Holds one cheek of a drone's plastic canopy to the frame at the nose. The canopy comes off for service from outside, with one screw here.

Datum: the canopy's upright inside face, at the level of the frame plate's top.
- The plate's edge is 5.7 mm inboard of the canopy. It is 1.5 mm thick.
- Two M3 screws come up through the plate, 12 and 21 mm inboard.
- The canopy's M4 screw comes in level, 9 mm below the datum. Nobody can reach behind it, so its thread must stay put.
- Load: 10 N in any direction, with vibration.
- Damp, with spray residue.
- 300 a year.

The screw sits below the plate's top and outside its edge, so a simple angle reaches it: a foot on the plate and a flange hanging down in the gap. Laser-cut 5052-H32 with one bend does it, without any tool of its own.

The sheet is 1.5 mm, which leaves 4.2 mm of the gap for a clinch nut in a 5.4 mm hole. That nut is the fixed thread the canopy screw needs. The flange drops 16 mm, so 4.3 mm of metal stays below the hole.

The foot is 27 mm long and 14 mm wide, with two 3.4 mm holes in line; two screws also keep it from turning. A 10 N pull at the nut bends the flange with 90 N mm, or 17 MPa across the full width. The bend's inside radius is 1.5 mm, one thickness.

The part in build123d (millimetres):

```python
"""Canopy bracket."""

from build123d import *

CLEAR = {3: 3.4, 4: 4.5, 5: 5.5, 6: 6.6}  # clearance holes, ISO 273 medium
ARM_Z = 416
CLAMP_H = 31
PLATE_T = 1.5
LOWER_Z = ARM_Z - CLAMP_H - PLATE_T
CHEEK_SCREW_Z = 376
BRACKET_T, BRACKET_W, BRACKET_FOOT, BRACKET_DROP, BRACKET_SCREWS, CLINCH_HOLE = 1.5, 14, 27, 16, (12, 21), 5.4


def drilled(point, way, d, depth):
    """A round hole from point along way."""
    return Solid.make_cylinder(d / 2, depth, Plane(point, z_dir=way))


with BuildPart() as bracket:
    with BuildSketch(Plane.XZ):
        Polygon((0, -BRACKET_DROP), (0, BRACKET_T), (-BRACKET_FOOT, BRACKET_T), (-BRACKET_FOOT, 0), (-BRACKET_T, 0), (-BRACKET_T, -BRACKET_DROP), align=None)
    extrude(amount=BRACKET_W / 2, both=True)
    for corner, radius in (((0, 0, BRACKET_T), 2 * BRACKET_T), ((-BRACKET_T, 0, 0), BRACKET_T)):
        fillet(bracket.edges().filter_by(Axis.Y).sort_by_distance(corner)[0], radius)
    with Locations(*[(-x, 0, BRACKET_T) for x in BRACKET_SCREWS]):
        Hole(CLEAR[3] / 2)
    add(drilled((0, 0, CHEEK_SCREW_Z - LOWER_Z - PLATE_T), (-1, 0, 0), CLINCH_HOLE, BRACKET_T), mode=Mode.SUBTRACT)

result = bracket.part
```
